A robot's 42 g battery goes in from below, and this door closes its bay. It may open only with a tool, and nothing may get lost when it does. Heights are from the axle plane, x from the robot's centre.

The opening runs from x 37.9 to 70.4 and is 47.6 wide, with a ledge at −10 along both sides. A 7.3 mm wide notch continues to x 76.2; in it an M2 thread, mouth at −8, sits at x 72.3. At the inner edge a window opens inward above a sill at −16.6. The outside must follow the body, a surface of revolution through (44, −18.7), (60, −16.7) and (73, −12.2). The battery's underside is at −8 and carries 4 mm of soft foam. It may swell by 1.5 mm, and no push on the door may reach it. 10,000 a year.

The door is ABS, moulded 1.8 mm thick to the body's curve, with about 0.25 mm of gap at the sides. A 9 mm wide tab hooks over the sill at the inner edge, so a single screw at the other end is enough. The hinged edge is bevelled by 12° to let the door swing in.

Two rims land on the ledge at −10, and they take any push from outside. Six ribs end lower, at −11. They press the foam by only 1 mm, so a swollen pack still has foam left to squeeze.

The M2 screw has its shank relieved to 1.5 mm. It is driven once through a land 1.7 mm wide and 0.8 thick, where the neck then turns freely and the thread can't fall back out. A wider bore behind the land takes in most of the thread when the screw is undone.

The model, in build123d:

```python
"""Battery door."""

import functools
import math
from build123d import *

DRAFT = 1.0
WALL = 2.0
RIB = 1.4
M2_CLEAR = 2.2
M2_HEAD = 4.4
UPPER_SKIN = [(33.9, 25.6), (35.2, 23.5), (36.9, 21.5), (39.6, 19.8), (44, 18.6), (52, 17.5), (60, 16.2), (67, 14.3), (73, 11.7), (76.7, 8.8), (79.2, 6.0)]
LOWER_SKIN = [(36.5, 19.0), (44, 18.7), (52, 17.9), (60, 16.7), (67, 14.9), (73, 12.2), (76.7, 9.1), (79.2, 6.0)]
UNDERSIDE_Z = -21.4
BAY_X = 53.6
BAY_PLAY = 0.4
PACK_WIDTH = 30.0
PACK_LENGTH = 44.0
PACK_Z = -8.0
LEDGE = 1.4
LEDGE_Z = -10.0
FOAM_THICK = 4.0
FOAM_SQUEEZE = 1.0
DOOR_RIBS = 6
DOOR_RIB_PITCH = 4.8
DOOR_THICK, DOOR_PLAY, DOOR_SCREW_X, DOOR_BOSS_D, DOOR_BOSS_Z, DOOR_SCREW_Z = 1.8, 0.25, 72.3, 6.8, -8.0, -10.6
DOOR_LAND = 0.8
DOOR_LAND_D = 1.7
DOOR_TAB_WIDTH, DOOR_TAB_REACH, DOOR_TAB_Z, DOOR_SWING = 10.0, 2.0, -16.6, 12
BAY_X0, BAY_X1, BAY_Y = BAY_X - PACK_WIDTH / 2 - BAY_PLAY, BAY_X + PACK_WIDTH / 2 + BAY_PLAY, PACK_LENGTH / 2 + BAY_PLAY


def lean(height, draft=DRAFT):
    return abs(height) * math.tan(math.radians(draft))


def turned(*profile, arc=360):
    """An outline of (r, z) points, revolved about z."""
    with BuildPart() as body:
        with BuildSketch(Plane.XZ.rotated((0, 0, -arc / 2 if arc < 360 else 0))):
            with BuildLine():
                Polyline(*profile, close=True)
            make_face()
        revolve(axis=Axis.Z, revolution_arc=arc)
    return body.part


def post(d, tip, root, draft=DRAFT):
    """A boss or a core pin: d across at the height tip, and wider by its draft toward root."""
    return turned((0, tip), (d / 2, tip), (d / 2 + lean(root - tip, draft), root), (0, root))


def drafted(outline, tip, root, angle):
    """The outline lies at the height tip, and its sides lean out toward root."""
    with BuildPart() as body:
        extrude(outline.moved(Pos(0, 0, tip)), amount=abs(root - tip), dir=(0, 0, root - tip))
        if angle:
            draft(body.faces().filter_by(Plane.XY, reverse=True), Plane(origin=(0, 0, tip), z_dir=(0, 0, tip - root)), angle)
    return body.part


def pad(x0, x1, width, tip, root, corner=0, draft=DRAFT):
    """A rib, a pad or a pocket from x0 to x1, of that size at the height tip, and larger by its draft toward root."""
    with BuildSketch() as outline:
        with Locations(((x0 + x1) / 2, 0)):
            if corner:
                RectangleRounded(x1 - x0, width, corner)
            else:
                Rectangle(x1 - x0, width)
    return drafted(outline.sketch, tip, root, draft)


def skin_points(side, depth):
    """The skin of the upper (1) or lower (-1) shell, or a curve that lies so deep under it."""
    points = UPPER_SKIN if side > 0 else LOWER_SKIN
    skin = Edge.make_spline([Vector(*point) for point in points])
    tangents = [skin.tangent_at(Vector(*point)) for point in points]
    return [(r + depth * t.Y, side * (z - depth * t.X)) for (r, z), t in zip(points, tangents)]


@functools.cache
def saucer(side, depth=0.0):
    """All that lies between the axle plane, z = 0, and that curve."""
    points = skin_points(side, depth)
    with BuildPart() as body:
        with BuildSketch(Plane.XZ.rotated((0, 0, 180))):
            with BuildLine():
                Spline(*points)
                Polyline(points[-1], (points[-1][0], 0), (0, 0), (0, points[0][1]), points[0])
            make_face()
        revolve(axis=Axis.Z)
    return body.part


def under_skin(side, *features):
    """Bosses and ribs, ended 1 mm under the outer face, within the door's wall."""
    with BuildPart() as body:
        add(features)
        add(saucer(side, WALL / 2), mode=Mode.INTERSECT)
    return body.part


def door_outline():
    with BuildPart() as outline:
        add(pad(BAY_X0, BAY_X1 + LEDGE - 2 * DOOR_PLAY, 2 * (BAY_Y + LEDGE - DOOR_PLAY), UNDERSIDE_Z, DOOR_BOSS_Z, 2.6, 0.5))
        add(pad(BAY_X1 - 6, DOOR_SCREW_X + DOOR_BOSS_D / 2 - 0.1, DOOR_BOSS_D - 0.2, UNDERSIDE_Z, DOOR_BOSS_Z, 3.1, 0.5))
    return outline.part


@functools.cache
def make_battery_door():
    with BuildPart() as door:
        add(door_outline())
        add(saucer(-1), mode=Mode.INTERSECT)
        add(saucer(-1, DOOR_THICK), mode=Mode.SUBTRACT)
        # Close ribs under the battery's foam, two rims that land on the bay's ledge, the screw's boss and the hooked tab
        rim_y, ribs = BAY_Y + LEDGE - DOOR_PLAY - 0.85, [BAY_X + (k - (DOOR_RIBS - 1) / 2) * DOOR_RIB_PITCH for k in range(DOOR_RIBS)]
        add(under_skin(-1, *[pad(x - 0.55, x + 0.55, 2 * rim_y, PACK_Z - FOAM_THICK + FOAM_SQUEEZE, UNDERSIDE_Z, draft=0.5) for x in ribs],
                       *[pad(BAY_X0 + 2.6, BAY_X1 - 1.8, 1.3, LEDGE_Z, UNDERSIDE_Z, draft=0.5).moved(Pos(0, y)) for y in (-rim_y, rim_y)],
                       post(DOOR_BOSS_D - 0.6, DOOR_BOSS_Z, UNDERSIDE_Z, 0.5).moved(Pos(DOOR_SCREW_X, 0)),
                       pad(BAY_X0 + DOOR_PLAY, ribs[0], DOOR_TAB_WIDTH, DOOR_TAB_Z + RIB, UNDERSIDE_Z)))
        with BuildSketch(Plane.XZ):
            Polygon((BAY_X0 + 1, DOOR_TAB_Z), (BAY_X0 + 1, DOOR_TAB_Z + RIB), (BAY_X0 - DOOR_TAB_REACH, DOOR_TAB_Z + RIB),
                    (BAY_X0 - DOOR_TAB_REACH, DOOR_TAB_Z + 0.4), (BAY_X0 - DOOR_TAB_REACH + 0.7, DOOR_TAB_Z), align=None)
        extrude(amount=DOOR_TAB_WIDTH / 2 - 0.5, both=True)
        # The hinged edge is bevelled, so that the door can swing
        with BuildSketch(Plane.XZ):
            Polygon((BAY_X0 - 1, DOOR_TAB_Z), (BAY_X0 - 1, UNDERSIDE_Z), (BAY_X0 + DOOR_PLAY + lean(UNDERSIDE_Z - DOOR_TAB_Z, DOOR_SWING), UNDERSIDE_Z),
                    (BAY_X0 + DOOR_PLAY, DOOR_TAB_Z), align=None)
        extrude(amount=BAY_Y + LEDGE, both=True, mode=Mode.SUBTRACT)
        # The screw is driven once through the narrow land, in which its neck then turns freely; its thread backs into the wider bore behind
        with Locations((DOOR_SCREW_X, 0)):
            add(post(M2_HEAD - 0.1, DOOR_SCREW_Z, UNDERSIDE_Z, 0.5), mode=Mode.SUBTRACT)
            add(post(DOOR_LAND_D, DOOR_SCREW_Z, DOOR_BOSS_Z), mode=Mode.SUBTRACT)
            add(post(M2_CLEAR, DOOR_SCREW_Z + DOOR_LAND, DOOR_BOSS_Z), mode=Mode.SUBTRACT)
    return door.part


result = make_battery_door()
```
